Everything on a 40 g indoor-and-terrace quadcopter hangs on this part. Datum: midway between the rotors, nose to -y, z up, in mm; z 0 is the canopy's foot.
- Motors at ±26.5/±26.5, foot face at z -14.6: foot 9.6 wide, three M1.4 screws from below on a 6.6 circle. The 40 mm propellers turn 11 above that face.
- Flight board on grommets round four posts at radius 18 on the x and y axes, from z -4.1 to -0.9, with 1.2 screws on top.
- Motor plugs reach the board from below at ±9.2/±3.2.
- Cell 65 × 13 × 7, swelling by 0.7, with a rear cap 6 long and 9 high. It enters from the rear and comes out without tools.
- Foam pad 8 × 5 × 3, glued under the front post at z -5.4 and tilted by 10°. It presses on the cell from above and keeps it from rattling.
- Charging coil 20 × 28 × 0.7 under the cell, at most 1.5 above the ground.
- A 4 N side bump must not stop a propeller.
- Room 110 × 110; mass under 10 g; 200 a year.

Rings, struts and cradle in one piece save screws and mass, and sintering PA12 makes the open loops without supports. The rings print level, so they come out round.

Each ring is 5 mm deep with a 42.6 mm bore. Its wall is 1.8 mm beside the blades and 1.2 mm at the edges. That leaves about 1.4 mm at the tips, of which 4 N should take 0.5 mm; a test must confirm it. Five loops of 2.2 mm carry each ring from its hub and a sixth joins the cradle; the lowest, at z -17.4, are the feet.

The cell's tunnel is 13.6 × 8.3 mm, which allows for swelling and 0.3 mm of play a side. A ramp seats the cap, and a 6.5 mm wide latch springs up behind it. Two skids flank the coil, which rides 1.1 mm above the ground. Between the cradle's legs the sides are open for the motor plugs. A hook at each leg keeps the motor's leads out of the propeller.

The part in CadQuery (millimetres):

```python
"""Frame."""

from math import radians, tan
import cadquery as cq

ROTOR_OFFSET = 26.5
CORNERS = {"front left": (1, -1), "front right": (-1, -1), "rear right": (-1, 1), "rear left": (1, 1)}
ROTORS = [(sx * ROTOR_OFFSET, sy * ROTOR_OFFSET) for sx, sy in CORNERS.values()]
SINTER_PLAY = 0.3  # on each side of what fits into a sintered piece
RING_BORE, RING_LIP, RING_DEPTH, RING_WALL, RING_BELLY, RING_FLARE = 42.6, 47, 5, 1.2, 1.8, 3.2
STRUT_D, STRUT_BEND, STRUT_SPLAY, INNER_SPLAY = 2.2, 9, 30, 36  # the innermost loops splay further, clear of the cell's way
STRUT_PATH = [(0, -15.2), (13.2, -18.1), (16.2, -0.7)]  # out from the fork, z
SADDLE_STRUT_PATH, SADDLE_STRUT_BEND = [(0, -15.2), (11.9, -16.5), (12.2, -6.9)], 6  # the loop beside the cell
ARM_ANGLE, FORK_RADIUS, ARM_D = 53, 7.3, 2.8
HUB_D, HUB_TOP, HUB_T, HUB_BORE = 11.8, -14.6, 1.3, 3.2
CUP_H, CUP_NOTCH, MOTOR_SCREW_HOLE = 1.6, 3, 1.6
BRIDGE_RADIUS, BRIDGE_W, BRIDGE_TOP, BRIDGE_H = 25, 2.4, -1, 1.6
POST_RADIUS = 18  # whoop flight board pattern, 25.5 square, set crosswise
POST_D, POST_PILOT, POST_TOP = 2.5, 0.9, -0.9
SEAT_D, SEAT_TOP, SEAT_T = 5, -4.1, 1
POSTS = [(POST_RADIUS, 0), (-POST_RADIUS, 0), (0, -POST_RADIUS), (0, POST_RADIUS)]
CELL_W, CELL_L, CELL_H, CELL_R, CELL_FRONT, CELL_Z = 13, 65, 7, 0.8, -34, -14.8
CELL_SWELL = 0.7  # an aged pouch is a tenth thicker
CELL_CAP_L, CELL_CAP_H, CAP_SLOPE = 6, 9, 35  # the hard cap stands over the pouch, on sloping shoulders
CAP_Y = CELL_FRONT + CELL_L - CELL_CAP_L
RX_COIL_W = 20
RX_COIL_L = 28
RX_COIL_R = 4
TUNNEL_W, TUNNEL_H = CELL_W + 2 * SINTER_PLAY, CELL_H + CELL_SWELL + 2 * SINTER_PLAY
CRADLE_WALL, CHEEK_T, CRADLE_BAR, SADDLE_Y = 0.8, 1.2, 2, 22.3
LEG_FOOT_Y, LEG_TOP_Y = 7, 14.5  # between the legs the motor plugs go straight up to their sockets
SADDLE_OUTLINE = [(5.3, SEAT_TOP), (5.3, -5.3), (7.6, -5.9), (9.4, -6.7), (9.4, -7.6)]  # the left half: x, z
FLOOR_FRONT, FLOOR_Z, SKID_Z = -21, CELL_Z - CRADLE_WALL, -16.7  # the skids stand 0.4 below the coil
MOUTH_L, MOUTH_FLARE, LEAD_SLOT = 3, 0.4, 6
LATCH_W, LATCH_ROOT_T, LATCH_BARB, LATCH_NOSE, LATCH_SLIT = 6.5, 1.3, 0.8, 3, 0.7
GRIP_W = 8
GRIP_L = 5
GRIP_Z = -5.4
GRIP_TILT = 10
HOOK_AT, HOOK_ROOM, HOOK_W, HOOK_MOUTH = (10.4, 13.2, -11.3), (2.8, 1.6), 1.2, 1  # it keeps a motor's leads under the propeller
MOTOR_PCD = 6.6
MOTOR_FOOT_D = 9.6


def loop_strut(corners, bend):
    points = [cq.Vector(x, 0, z) for x, z in corners]
    path = cq.Wire.makePolygon(points).fillet(bend)
    start = cq.Plane(points[0], cq.Vector(0, 1, 0), points[1] - points[0])
    return cq.Workplane(start).circle(STRUT_D / 2).sweep(cq.Workplane(obj=path))


def rotor_guard():
    """The rear left guard about its rotor's axis: the motor hub, three arms that each fork into two loops, and a flared ring."""
    bore, lip, cup, arm_z = RING_BORE / 2, RING_LIP / 2, MOTOR_FOOT_D / 2 + SINTER_PLAY, STRUT_PATH[0][1]
    to_ring, to_saddle = loop_strut(STRUT_PATH, STRUT_BEND), loop_strut(SADDLE_STRUT_PATH, SADDLE_STRUT_BEND)
    # a cup that centres the motor's foot
    guard = (
        cq.Workplane("XZ", origin=(0, 0, HUB_TOP))
        .polyline([(0, 0), (0, -HUB_T), (HUB_D / 2 - 0.6, -HUB_T), (HUB_D / 2, 0), (HUB_D / 2 + 0.2, CUP_H),
                   (cup + 0.2, CUP_H), (cup, CUP_H - 0.5), (cup, 0)])
        .close()
        .revolve(360, (0, 0, 0), (0, 1, 0))
    )
    # the leads' way out
    notch = cq.Workplane(origin=(cup, 0, HUB_TOP)).box(CUP_NOTCH, CUP_NOTCH, CUP_H, centered=(True, True, False))
    guard = guard.cut(notch.rotate((0, 0, 0), (0, 0, 1), ARM_ANGLE + 120))
    arm = cq.Workplane("YZ", origin=(cup + 0.1, 0, arm_z)).circle(ARM_D / 2).extrude(FORK_RADIUS - cup + 0.7)
    for k in range(3):
        angle = ARM_ANGLE + 120 * k
        guard = guard.union(arm.rotate((0, 0, 0), (0, 0, 1), angle))
        for side in (1, -1):
            splay = INNER_SPLAY if (k, side) == (1, -1) else STRUT_SPLAY
            strut = to_saddle if (k, side) == (1, 1) else to_ring
            guard = guard.union(
                strut.rotate((0, 0, 0), (0, 0, 1), side * splay)
                .translate((FORK_RADIUS, side * 0.1, 0))
                .rotate((0, 0, 0), (0, 0, 1), angle)
            )
    # the loops' ends stay inside the ring's wall
    guard = guard.cut(
        cq.Workplane("XZ")
        .polyline([(0, -RING_DEPTH - 1), (bore - 0.1, -RING_DEPTH - 1), (bore + 0.5, -RING_FLARE),
                   (lip - RING_WALL + 0.2, 0), (0, 0)])
        .close()
        .revolve(360, (0, 0, 0), (0, 1, 0))
    )
    top_out, bottom_out = (lip + 0.1, 0), (bore + RING_WALL, -RING_DEPTH)
    wall = (
        cq.Sketch()
        .segment(top_out, (lip - RING_WALL, 0))
        .segment((bore + 0.3, -RING_FLARE))
        .segment((bore, -RING_DEPTH))
        .segment(bottom_out)
        .arc(bottom_out, (bore + 0.3 + RING_BELLY, -RING_FLARE), top_out)
        .assemble()
        .vertices(">Y or <Y")
        .fillet(0.3)
        .reset()
    )
    guard = guard.union(cq.Workplane("XZ").placeSketch(wall).revolve(360, (0, 0, 0), (0, 1, 0)))
    hub = cq.Workplane(origin=(0, 0, HUB_TOP))
    guard = guard.cut(hub.circle(HUB_BORE / 2).extrude(2 * HUB_T, both=True))
    screws = (
        cq.Workplane(origin=(0, 0, HUB_TOP))
        .polarArray(MOTOR_PCD / 2, ARM_ANGLE, 360, 3)
        .circle(MOTOR_SCREW_HOLE / 2)
        .extrude(2 * HUB_T, both=True)
    )
    return guard.cut(screws)


def saddle(y, length, half):
    outline = half[::-1] + [(-x, z) for x, z in half]
    return cq.Workplane("XZ", origin=(0, y, 0)).polyline(outline).close().extrude(length / 2, both=True)


def rounded_plate(width, length, radius, thickness):
    return (
        cq.Workplane(origin=(0, 0, SKID_Z))
        .box(width, length, thickness, centered=(True, True, False))
        .edges("|Z")
        .fillet(radius)
    )


def cradle():
    """The cell slides in from astern, up a ramp on which its cap then seats, and a latch springs up behind the cap.
    Under the floor the charging coil lies between two skids."""
    cheek, outside, roof = TUNNEL_W / 2, TUNNEL_W / 2 + CHEEK_T, CELL_Z + TUNNEL_H
    skid_end, mouth = RX_COIL_L / 2 + SINTER_PLAY + CHEEK_T, CAP_Y + MOUTH_L
    skid_side = RX_COIL_W / 2 + SINTER_PLAY + CHEEK_T
    ramp_end = CAP_Y + (CELL_Z - SKID_Z) / tan(radians(CAP_SLOPE))
    catch, tongue = CELL_FRONT + CELL_L + SINTER_PLAY, SKID_Z + CRADLE_WALL
    barb = CELL_Z - (CELL_CAP_H - CELL_H) / 2 + LATCH_BARB
    # two saddles and the mouth span the cell; the rear ones are slit, so that its lead is laid in from below
    holder = (
        saddle(-SADDLE_Y, CRADLE_BAR, SADDLE_OUTLINE)
        .union(saddle(SADDLE_Y, CRADLE_BAR, SADDLE_OUTLINE))
        .union(saddle(CAP_Y + MOUTH_L / 2, MOUTH_L, [*SADDLE_OUTLINE[:3], (outside, roof), (outside, SKID_Z)]))
    )
    tunnel = (
        cq.Workplane(origin=(0, 0, roof - TUNNEL_H))
        .box(TUNNEL_W, 2 * mouth, 2 * TUNNEL_H)
        .edges("|Y")
        .fillet(CELL_R)
    )
    slit = cq.Workplane(origin=(0, 0, roof)).box(LEAD_SLOT, mouth, TUNNEL_H, centered=(True, False, True))
    flare = [(cheek - MOUTH_FLARE, CAP_Y), (cheek + MOUTH_FLARE, mouth)]
    funnel = (
        cq.Workplane(origin=(0, 0, SKID_Z))
        .polyline(flare + [(-x, y) for x, y in flare[::-1]])
        .close()
        .extrude(roof - CELL_R / 2 - SKID_Z)
    )
    holder = holder.cut(tunnel).cut(slit).cut(funnel)
    # floor and ramp
    holder = holder.union(
        cq.Workplane("YZ")
        .polyline([(FLOOR_FRONT, FLOOR_Z), (CAP_Y - CRADLE_BAR, FLOOR_Z), (CAP_Y, SKID_Z), (ramp_end, SKID_Z),
                   (CAP_Y, CELL_Z), (FLOOR_FRONT, CELL_Z)])
        .close()
        .extrude(cheek + MOUTH_FLARE, both=True)
    )
    # skids
    holder = holder.union(
        rounded_plate(2 * skid_side, 2 * skid_end, RX_COIL_R + SINTER_PLAY + CHEEK_T, CELL_Z - SKID_Z)
    ).cut(
        rounded_plate(RX_COIL_W + 2 * SINTER_PLAY, RX_COIL_L + 2 * SINTER_PLAY, RX_COIL_R + SINTER_PLAY, FLOOR_Z - SKID_Z)
    )
    # room for the motor plugs and the latch; under the foam the floor is only as wide as that
    plug_room = (
        cq.Workplane(origin=(0, 0, SKID_Z))
        .rarray(CELL_W + skid_side, 1, 2, 1)
        .rect(skid_side, 2 * LEG_FOOT_Y)
        .extrude(CELL_Z - SKID_Z)
    )
    latch_room = cq.Workplane(origin=(0, skid_end, SKID_Z)).box(
        LATCH_W + 2 * LATCH_SLIT, mouth - skid_end, CELL_Z - SKID_Z, centered=(True, False, False)
    )
    foam_room = (
        cq.Workplane(origin=(0, -skid_end + FLOOR_FRONT / 2, SKID_Z))
        .rarray(GRIP_W + cheek, 1, 2, 1)
        .rect(cheek, -FLOOR_FRONT)
        .extrude(CELL_Z - SKID_Z)
    )
    holder = holder.cut(plug_room).cut(latch_room).cut(foam_room)
    # latch: a finger presses its nose down to let the cell out
    holder = holder.union(
        cq.Workplane("YZ")
        .polyline([(skid_end - CHEEK_T / 2, SKID_Z), (catch + LATCH_NOSE, SKID_Z), (catch + LATCH_NOSE, SKID_Z + CRADLE_WALL / 2),
                   (catch + CRADLE_WALL, barb), (catch, barb), (catch, tongue), (CAP_Y, tongue),
                   (CAP_Y - CRADLE_BAR, SKID_Z + LATCH_ROOT_T), (skid_end - CHEEK_T / 2, SKID_Z + LATCH_ROOT_T)])
        .close()
        .extrude(LATCH_W / 2, both=True)
    )
    # four legs hang the floor from the rings; each has a hook that takes a motor's leads from below
    edge = [(LEG_FOOT_Y, FLOOR_Z), (LEG_FOOT_Y, CELL_Z + 0.5), (LEG_TOP_Y, roof - 1), (LEG_TOP_Y, SEAT_TOP - 0.2)]
    leg = (
        cq.Workplane("YZ", origin=(cheek, 0, 0))
        .polyline([(y + CRADLE_BAR + 0.3, z) for y, z in edge] + edge[::-1])
        .close()
        .extrude(CHEEK_T)
    )
    room_x, room_z = HOOK_ROOM[0] / 2, HOOK_ROOM[1] / 2
    root = -room_x - HOOK_MOUTH - CHEEK_T / 2
    hook = (
        cq.Workplane("XZ", origin=HOOK_AT)
        .polyline([(root, room_z), (root, room_z + CRADLE_WALL), (room_x + CRADLE_WALL, room_z + CRADLE_WALL),
                   (room_x + CRADLE_WALL, -room_z - CRADLE_WALL), (-room_x, -room_z - CRADLE_WALL),
                   (-room_x, -room_z), (room_x, -room_z), (room_x, room_z)])
        .close()
        .extrude(HOOK_W / 2, both=True)
    )
    return holder.union(four_corners(leg.union(hook)))


def four_corners(rear_left):
    rear = rear_left.union(rear_left.mirror("YZ"))
    return rear.union(rear.mirror("XZ"))


# bridges from ring to ring, a web under the front one, and the bars that carry the posts
frame = (
    cq.Workplane(origin=(0, 0, BRIDGE_TOP))
    .polarArray(BRIDGE_RADIUS, 0, 360, 4)
    .rect(BRIDGE_W, 10)
    .extrude(-BRIDGE_H)
)
web = (
    cq.Workplane(origin=(0, (CRADLE_WALL - BRIDGE_W) / 2 - BRIDGE_RADIUS + 0.3, BRIDGE_TOP))
    .rect(10, CRADLE_WALL)
    .extrude(-(RING_DEPTH + BRIDGE_TOP - 0.4))
)
bars = (
    cq.Workplane(origin=(0, 0, SEAT_TOP))
    .polarArray(POST_RADIUS, 0, 360, 4)
    .rect(CRADLE_BAR, 15)
    .extrude(-SEAT_T)
)
seats = cq.Workplane(origin=(0, 0, SEAT_TOP)).pushPoints(POSTS).circle(SEAT_D / 2).extrude(-SEAT_T)
rings = cq.Workplane(origin=(0, 0, SEAT_TOP)).pushPoints(ROTORS).circle(RING_BORE / 2 + 0.4).extrude(-SEAT_T)
posts = cq.Workplane(origin=(0, 0, SEAT_TOP)).pushPoints(POSTS).circle(POST_D / 2).extrude(POST_TOP - SEAT_TOP)
# the foam's seat
grip = (
    cq.Workplane()
    .box(GRIP_W, GRIP_L, CRADLE_WALL, centered=(True, True, False))
    .rotate((0, 0, 0), (1, 0, 0), GRIP_TILT)
    .translate((0, -POST_RADIUS, GRIP_Z))
)
frame = frame.union(web).union(bars.union(seats).cut(rings)).union(posts).union(grip).union(cradle())
# nothing of these stands in a ring's bore
clearance = cq.Workplane(obj=cq.Solid.makeCone(RING_BORE / 2 + 0.35, RING_LIP / 2 - 0.5, RING_DEPTH)).translate(
    (ROTOR_OFFSET, ROTOR_OFFSET, -RING_DEPTH + 0.15)
)
frame = frame.cut(four_corners(clearance))
frame = frame.union(four_corners(rotor_guard().translate((ROTOR_OFFSET, ROTOR_OFFSET, 0))))
pilots = (
    cq.Workplane(origin=(0, 0, POST_TOP))
    .pushPoints(POSTS)
    .circle(POST_PILOT / 2)
    .extrude(-(POST_TOP - GRIP_Z + 0.5))
)
frame = frame.cut(pilots)

result = frame
```
